This plate carries the fins of a processor heat sink and passes the push of four spring screws, up to 89 N each, down to a copper block; 50,000 are needed a year, for dry indoor air. From the centre of its top face, the screws' 5 mm shoulders stand at x and y = ±40, with 8 mm washers above and 7 mm retaining clips below, and upright sheet fins spanning x stand on the top, up to 89 mm wide; the block's boss, 40 mm square with R1.5 corners, comes up level with the top, and its 45 mm square ledge lies 3.15 mm lower. Three 6 mm heat pipes lie along y with their axes in the top face: the one at x = 0 ends at y = 29 and turns up at R12 to an upright at y = -39.5, while those at x = ±9 end at y = -29 and rise at y = 41, leaning 27° outward, all within a space 92 mm square.

The fins and the block need a thermal joint to the plate, so I solder them. The plate is aluminium 5052-H32, pierced and blanked from strip, tumbled, then nickel plated because bare aluminium takes no solder. At 3 mm thick it leaves 0.15 mm for solder over the block's ledge.

It is 90 mm square with R3 corners. The window is 40.3 mm square round the boss. It runs on 28 mm wide to y = ±30.5, 1.5 mm past the pipe ends, with one bay to y = -37.5 and two to y = 39.5 under the bends. Its corners are R1.5.

The 5.5 mm screw holes clear the shoulders and still stop the 7 mm clips. They leave 2.25 mm to the edge, less than the thickness, so some bulging is likely.

Beside the boss 49.7 mm of width remains. With all support at the middle, stress is 2 x 89 x 40 / (49.7 x 3² / 6) = 95 MPa, about half of yield. Across the bays the soldered fins carry the bending.

The part in CadQuery (millimetres):

```python
"""Base plate."""

import cadquery as cq

PLATE, PLATE_T, PLATE_R = 90, 3, 3
SCREW_SQUARE, SCREW_HOLE = 80, 5.5  # square LGA2011 frame: four M4 posts
BOSS, BOSS_R = 40, 1.5  # the block's boss stands in the plate's window
BOSS_GAP = 0.15  # round the boss and over the ledge, filled with solder
BAY_OUT, BAY_TAIL = 14, 30.5  # the window runs on at both ends, this far out and along, under the pipes' tails
BAY_FRONT, BAY_REAR, BAY_W = -37.5, 39.5, 8  # and further under their bends
LOWER_X = 9


def window_corners():
    """The plate's window: a square for the boss, a step at each end for the tails, one bay to the front and two to the rear."""
    side, bay = BOSS / 2 + BOSS_GAP, BAY_W / 2
    right = [(bay, BAY_FRONT), (bay, -BAY_TAIL), (BAY_OUT, -BAY_TAIL), (BAY_OUT, -side), (side, -side), (side, side),
             (BAY_OUT, side), (BAY_OUT, BAY_REAR), (LOWER_X - bay, BAY_REAR), (LOWER_X - bay, BAY_TAIL)]
    return right + [(-x, y) for x, y in reversed(right)]


plate = (
    cq.Workplane("XY")
    .rect(PLATE, PLATE)
    .extrude(-PLATE_T)
    .edges("|Z")
    .fillet(PLATE_R)
    .faces(">Z")
    .workplane(origin=(0, 0, 0))
    .rarray(SCREW_SQUARE, SCREW_SQUARE, 2, 2)
    .hole(SCREW_HOLE)
)

window = (
    cq.Workplane("XY")
    .polyline(window_corners())
    .close()
    .extrude(-PLATE_T)
    .edges("|Z")
    .fillet(BOSS_R)
)

result = plate.cut(window)
```
